This closes the small gear case that drives a vacuum cleaner's brush roller. Origin: x forward and y up from the machine's centre and the floor, z from the case's outer floor face.

The case's rim is at z 11.7. Its outline is drawn taut round three circles: (−34.5, 17) radius 10.7, (−0.5, 33) radius 14.6 and (−28.7, 34.7) radius 13.9. It has screw bosses for 2.2 mm screws at (−47.5, 22), (−42, 45) and (−20, 14.4).

- Two 2 mm steel pins, at (−14.3, 30.6) and (−28.7, 34.7), come up to z 14 and need support.
- The roller's gear turns on a fixed 5 by 10 mm pin at (−34.5, 17), which has to be held from this side; at stall it loads the pin with 22 N at z 10.
- The motor's pinion, at (−0.5, 33), ends at z 6.4 and may creep off its shaft.
- The gear on the second pin has a moulding stub on a 4.2 mm radius, facing you.

Nothing beyond z 15.4. Dusty, greased inside. 50,000 a year.

The lid must hold three pins in line and keep dust out, so I mould it in nylon, which is tough and stands grease. It is a plate 1.5 mm thick with the case's outline and three screw ears.

That plate is too thin for pins, so bosses raise it to z 15.1. The 5 mm pin is pressed into a bore of 4.94, which grips it over 3 mm of length below a 0.4 mm lead-in. The 22 N act 3.2 mm from the middle of that seat; tilt and push together give about 11 MPa on the nylon.

One small pin sits in a round hole and locates the lid. The other stands in a slot that points at the first and gives 0.15 mm each way, so small errors in spacing do not bind.

A post 3 mm across reaches in to z 6.8 and stops the pinion after 0.4 mm. A ring groove 0.45 mm deep gives the gear's stub room to run.

The three ears alone don't hold the lid at the motor's end: it runs 41 mm past the line of the two nearest screws, and in damp nylon (1000 MPa) a push of 1 N on the post bends it about 0.75 mm off the rim, so dust gets in and the pinion can creep further. A fourth 2.4 mm screw hole, at (8, 33), therefore holds that end. Taken as the same strip, now propped 7 mm beyond the post, the lid lifts only about 0.03 mm there.

I ask the case's designer for a 5 mm boss under that hole, up to the rim at z 11.7, with a 1.7 mm pilot hole for the 2.2 mm screw. It stands about 2 mm clear of both the pinion and the wall.

The model, in CadQuery:

```python
"""Roller lid."""

import math
import cadquery as cq

THIN = 1.5
DRAFT = 1
SMALL_HOLE = 2.4
CASE_H = 11.7
LAYER_B = 6.8
SHAFT_D = 5
PINION, FIRST_WHEEL = (12, 0.5, 0.3), (44, 0.5, -0.3)
FIRST_PINION = (12, 0.6, 0.3)
IDLER, ROLLER_WHEEL = (38, 0.6, -0.3), (24, 0.6, 0.3)
PIN_D = 2
KEEPER_R = 1.5
PIN_SLOT = 0.15  # how far a slotted seat of a pin reaches each way
GATE_R = 4.2
GATE_RELIEF = (2.2, 0.45)
ROLLER_Y = -34.5
ROLLER_R = 17
DRIVE_BEARING = (12, 18, 4)  # a 6701-2RS
ROLLER_MOTOR = (-0.5, 33)
ROLLER_LID_SCREWS = ((-47.5, 22), (-42, 45), (-20, 14.4))
ROLLER_END_SCREW = (8, 33)  # holds the motor's end, on a boss between pinion and wall


def polar(r, angle, about=(0, 0)):
    return (about[0] + r * math.cos(math.radians(angle)), about[1] + r * math.sin(math.radians(angle)))


def bearing_of(a, b):
    return math.degrees(math.atan2(b[1] - a[1], b[0] - a[0]))


def hull(plane, *circles):
    """The taut outline round circles (x, y, r), listed anticlockwise."""
    normals = [
        bearing_of(a, b) - math.degrees(math.acos((a[2] - b[2]) / math.dist(a[:2], b[:2])))
        for a, b in zip(circles, circles[1:] + circles[:1])
    ]
    for k, c in enumerate(circles):
        come, go = normals[k - 1], normals[k]
        start = polar(c[2], come, c)
        plane = plane.lineTo(*start) if k else plane.moveTo(*start)
        plane = plane.threePointArc(polar(c[2], come + (go - come) % 360 / 2, c), polar(c[2], go, c))
    return plane.close()


def bore(at, d, mouth, end):
    """What cuts a seat for a pin, bush or shaft, with a lead-in at its mouth."""
    way = math.copysign(1, end - mouth)
    return (
        cq.Workplane("XZ")
        .polyline([
            (0, mouth - way * 0.01),
            (d / 2 + 0.3, mouth - way * 0.01),
            (d / 2, mouth + way * 0.4),
            (d / 2, end),
            (0, end),
        ])
        .close()
        .revolve(360, (0, 0, 0), (0, 1, 0))
        .translate((*at, 0))
    )


def centres(a, b):
    return a[1] * (a[0] + b[0]) / 2


def meeting(a, ra, b, rb, side):
    """The point ra from a and rb from b, to the left (1) or right (-1) of the way from a to b."""
    d = math.dist(a, b)
    return polar(ra, bearing_of(a, b) + side * math.degrees(math.acos((ra * ra + d * d - rb * rb) / (2 * ra * d))), a)


ROLLER_PAIRS = ((PINION, FIRST_WHEEL), (FIRST_PINION, IDLER), (IDLER, ROLLER_WHEEL))
ROLLER_AXIS = (ROLLER_Y, ROLLER_R)
ROLLER_FIRST = polar(centres(*ROLLER_PAIRS[0]), 190, ROLLER_MOTOR)
ROLLER_IDLER = meeting(ROLLER_AXIS, centres(*ROLLER_PAIRS[2]), ROLLER_FIRST, centres(*ROLLER_PAIRS[1]), 1)

ROLLER_LID_TOP = CASE_H + THIN + 1.9


def make_roller_lid():
    top = CASE_H + THIN
    floor = cq.Workplane("XY", origin=(0, 0, CASE_H))

    # the plate and its ears
    lid = hull(
        floor,
        (*ROLLER_AXIS, DRIVE_BEARING[1] / 2 + 1.7),
        (*ROLLER_MOTOR, 14.6),
        (*ROLLER_IDLER, 13.9),
    ).extrude(THIN)
    for ear in ROLLER_LID_SCREWS:
        angle = bearing_of(ear, ROLLER_IDLER)
        lid = lid.union(floor.center(*polar(2, angle, ear)).slot2D(4 + 2 * 2.8, 2 * 2.8, angle).extrude(THIN))

    # bosses for the pins and the shaft
    roof = cq.Workplane("XY", origin=(0, 0, top))
    lid = lid.union(roof.pushPoints([ROLLER_FIRST, ROLLER_IDLER]).circle(2.4).extrude(ROLLER_LID_TOP - top))
    lid = lid.union(roof.pushPoints([ROLLER_AXIS]).circle(4.6).extrude(ROLLER_LID_TOP - top))

    # the drafted keeper below the plate
    drop = CASE_H - LAYER_B
    keeper = cq.Solid.makeCone(
        KEEPER_R,
        KEEPER_R - drop * math.tan(math.radians(DRAFT)),
        drop,
        cq.Vector(*ROLLER_MOTOR, CASE_H),
        cq.Vector(0, 0, -1),
    )
    lid = lid.union(cq.Workplane(obj=keeper))

    lid = lid.cut(bore(ROLLER_AXIS, SHAFT_D - 0.06, ROLLER_LID_TOP, CASE_H))
    for at in (ROLLER_FIRST, ROLLER_IDLER):
        lid = lid.cut(bore(at, PIN_D + 0.05, CASE_H, 14.2))

    # One pin locates a lid; the other stands in a slot that points at it.
    lid = lid.cut(
        floor.center(*ROLLER_FIRST)
        .slot2D(2 * PIN_SLOT + PIN_D + 0.05, PIN_D + 0.05, bearing_of(ROLLER_FIRST, ROLLER_IDLER))
        .extrude(14.2 - CASE_H)
    )

    # The ring in which the vestige of a gear's gate runs.
    width, depth = GATE_RELIEF
    lid = lid.cut(
        floor.center(*ROLLER_IDLER).circle(GATE_R + width / 2).circle(GATE_R - width / 2).extrude(depth)
    )

    return lid.cut(
        floor.pushPoints([*ROLLER_LID_SCREWS, ROLLER_END_SCREW]).circle(SMALL_HOLE / 2).extrude(THIN)
    )


result = make_roller_lid()
```
